- Carries a small window wiper's motion from a geared motor inside a camera box to the arm outside. 150 a year.
- Positions along the axis from the box's front face, outward positive (mm).
- Motor shaft: Ø4 with a flat, ending at −17; the motor's front boss ends at −28.5.
- Bush: bore Ø5, from −10 to +1.5, with an O-ring for a Ø5 shaft at its inner end.
- Arm: spring steel 0.8 thick, its back at +6, with a D-shaped hole Ø4.2, its flat 1.7 from the axis. It is held by an M4 washer, 0.8 thick with a bore of 4.3, and an M3 locknut 4 high.
- Torque 0.3 N m, peak 0.5 N m, over a 120° sweep, both ways.
- Rain and grit outside.

One turned piece serves as coupling, journal and arm seat, so no separate coupling can slip or rust. I make it in 303, which machines well and stands the rain.

The inner end is a Ø10 collar from −25 to −10.2, with a Ø4 bore 10 mm deep. The motor's shaft enters by 8 mm, and an M3 set screw at −21 bears on its flat. The collar also stops the shaft being pulled out through the bush, with 0.2 mm of play.

The journal is Ø4.95 and ends in a shoulder at +6. There the seat drops to Ø4.15 with a flat for the D-shaped hole, which keeps the arm from turning on the shaft. At 0.5 N m this seat would see about 16 × 500 / (π × 4.15³) = 36 N/mm² if it were round, and sees about 48 with the flat.

The seat fits the hole closely: its flat lies 1.65 from the axis, and the arm can turn under 4° either way before the flat stops it. A seat of Ø3.9 with its flat at 1.55 is too loose: it lets the arm turn about 19° either way, held only by the nut's friction. At Ø4.15 the seat still passes the washer.

The seat ends at +7.3, inside the washer, so the nut clamps the arm and not the shaft. A relief lets the M3 thread run out.

The model, in FreeCAD:

```python
"""Wiper shaft."""

import FreeCAD as App
import Part
from FreeCAD import Vector

END_T = 8
WIPER_ARM = (4, 0.8)


def turned(*corners):
    """Revolves a half section. A corner is (diameter, place along the axis) or (diameter, place, chamfer)."""
    points = [Vector(d / 2, 0, z) for d, z, *_ in corners]
    broken = []
    for k, (point, corner) in enumerate(zip(points, corners)):
        neighbours = (points[k - 1], points[(k + 1) % len(points)])
        broken += [point + (other - point).normalize() * corner[2] for other in neighbours] if corner[2:] else [point]
    section = Part.Face(Part.makePolygon(broken + [broken[0]]))
    return section.revolve(Vector(0, 0, 0), Vector(0, 0, 1), 360)


WIPER_SHAFT_D = 5
WIPER_ARM_Z = 6
WIPER_COUPLING, WIPER_SET_Z, WIPER_FLAT, WIPER_TIP_Z = (10, -25, -END_T - 2.2), -21, 1.65, WIPER_ARM_Z + 6.5
WIPER_SEAT_END = WIPER_ARM_Z + WIPER_ARM[1] + 0.5


def make_wiper_shaft():
    d, start, end = WIPER_COUPLING
    journal, seat_end = WIPER_SHAFT_D - 0.05, WIPER_SEAT_END
    shaft = turned((0, start + 11), (3.8, start + 11), (3.8, start + 10), (4, start + 10), (4, start), (d, start, 0.5), (d, end, 0.3), (journal, end), (journal, WIPER_ARM_Z), (4.15, WIPER_ARM_Z), (4.15, seat_end),
                   (2.3, seat_end), (2.3, seat_end + 1.1), (3, seat_end + 1.1), (3, WIPER_TIP_Z, 0.4), (0, WIPER_TIP_Z))
    flat = Part.makeBox(1, 4, seat_end - WIPER_ARM_Z, Vector(WIPER_FLAT, -2, WIPER_ARM_Z))
    set_hole = Part.makeCylinder(3 / 2, d / 2, Vector(0, 0, WIPER_SET_Z), Vector(1, 0, 0))
    return shaft.cut(flat).cut(set_hole).removeSplitter()


result = make_wiper_shaft()
Part.show(result)
```
